- Carries the small gear motor that pans a camera pod, inside the pod.
- Datum: the pan axis at the pod's middle. "Left" runs along the axis, "back" away from the lens.
- Pod: a ledge 12 mm back, with M2 threads 5 mm left, 10.6 mm above and below the axis. Behind it a slot 16 mm high goes back to 21.5 mm.
- Motor: front face 10.4 mm left, shaft 16 mm back, body 12 mm high and 10 mm deep. It has a 4 mm boss and M1.6 threads 4.5 mm above and below the shaft. Its pinion starts 1.4 mm from its face.
- The pan gear, 26 mm across, starts 11.8 mm left and must not creep right.
- A nose on the pan hub, 9.4 to 11.6 mm left, has to be stopped 9 mm back, about 6 mm off the axis, with up to 80 N.
- Dry. 150 a year.

Between the motor's face and its pinion there is 1.4 mm, so the motor wall is 1.2 mm thick and runs 0.2 mm clear. The M1.6 screws are countersunk into it, since their heads would foul the gears.

The wall joins a 3 mm foot on the pod's ledge, whose front therefore lies 9 mm back. That is just where the hub's nose must stop, so the foot is the end stop for both directions. The 80 N pushes it onto the ledge and doesn't load its screws.

The foot's left edge, at 11.6 mm, also stands 0.2 mm beside the pan gear and keeps it on its hub.

The motor's body reaches 1 mm ahead of the ledge. A 16 mm gap in the foot makes room for it and leaves two ears for the M2 screws.

It is milled from 6061-T6 in one piece, because a bent sheet would need a bend radius just where the motor sits.

CAD program (build123d, mm):

```python
"""Pan bracket. Its origin is the pan axis at the pod's middle; x points left, y up and z toward the lens."""

from build123d import *

LEFT, RIGHT = SIDES = (1, -1)
CLEAR = {1.6: 1.8, 2: 2.4, 2.5: 2.9, 3: 3.4, 4: 4.5, 5: 5.5, 6: 6.6, 8: 9}  # ISO 273 medium
SMALL_MODULE = 0.5
SMALL_TEETH = 50
SMALL_PINION = 14
SMALL_CENTRES = SMALL_MODULE * (SMALL_TEETH + SMALL_PINION) / 2
MICRO_SCREW = 4.5
MICRO_WALL = 1.2
PAN_MOTOR_X = 10.4
PAN_STEP = -12
PAN_BRACKET_SCREW = (5, 10.6)
PAN_FOOT_T = 3
DOWN = (Align.CENTER, Align.CENTER, Align.MAX)


def facing(point, way, side=None):
    """A place whose z points along way, and whose x along side."""
    return Location(Plane(point, x_dir=side, z_dir=way))


def sideways(side, x, y=0, z=0):
    """A place on the left or right whose z points outward."""
    return facing((side * x, y, z), (side, 0, 0), (0, 1, 0))


def outline(*points):
    """A closed sketch through points; a third number rounds that corner."""
    with BuildSketch() as sketch:
        with BuildLine():
            Polyline(*[p[:2] for p in points], close=True)
        make_face()
        for x, y, radius in (p for p in points if len(p) == 3):
            fillet(sketch.vertices().sort_by_distance((x, y, 0))[0], radius)
    return sketch.sketch


def bored(places, d, depth):
    with Locations(*places):
        Cylinder(d / 2, depth, align=DOWN, mode=Mode.SUBTRACT)


def countersunk(places, d, depth, sunk=0):
    """For 90 degree countersunk heads that lie sunk below the places."""
    bored(places, CLEAR[d], depth)
    with Locations(*places):
        Cone(CLEAR[d] / 2, 1.12 * d + sunk, 1.12 * d + sunk - CLEAR[d] / 2, align=DOWN, mode=Mode.SUBTRACT)


def pocket(plane, u, v, depth, radius):
    """A rounded pocket between u[0], u[1] and v[0], v[1], into the plane."""
    extrude(plane * rounded(u, v, radius), -depth, mode=Mode.SUBTRACT)


def rounded(u, v, radius):
    return outline(*[(a, b, radius) if radius else (a, b) for a, b in ((u[0], v[0]), (u[1], v[0]), (u[1], v[1]), (u[0], v[1]))])


def both(half):
    return -half, half


(x, y), face = PAN_BRACKET_SCREW, PAN_MOTOR_X + MICRO_WALL
with BuildPart() as bracket:
    extrude(Plane.XY.offset(PAN_STEP) * rounded((x - 2.5, face), both(y + 2.5), 0), PAN_FOOT_T)  # its edge keeps the pan gear on
    extrude(Plane.YZ.offset(PAN_MOTOR_X) * rounded(both(7.5), (-SMALL_CENTRES - 5, PAN_STEP), 0), MICRO_WALL)
    pocket(Plane.XY, (-5, PAN_MOTOR_X), both(8), 20, 1.7)
    bored([sideways(LEFT, face, 0, -SMALL_CENTRES)], 4.2, MICRO_WALL)
    countersunk([sideways(LEFT, face, s * MICRO_SCREW, -SMALL_CENTRES) for s in SIDES], 1.6, MICRO_WALL)
    bored([Pos(x, s * y, PAN_STEP + PAN_FOOT_T) for s in SIDES], 2.2, PAN_FOOT_T)

result = bracket.part
```
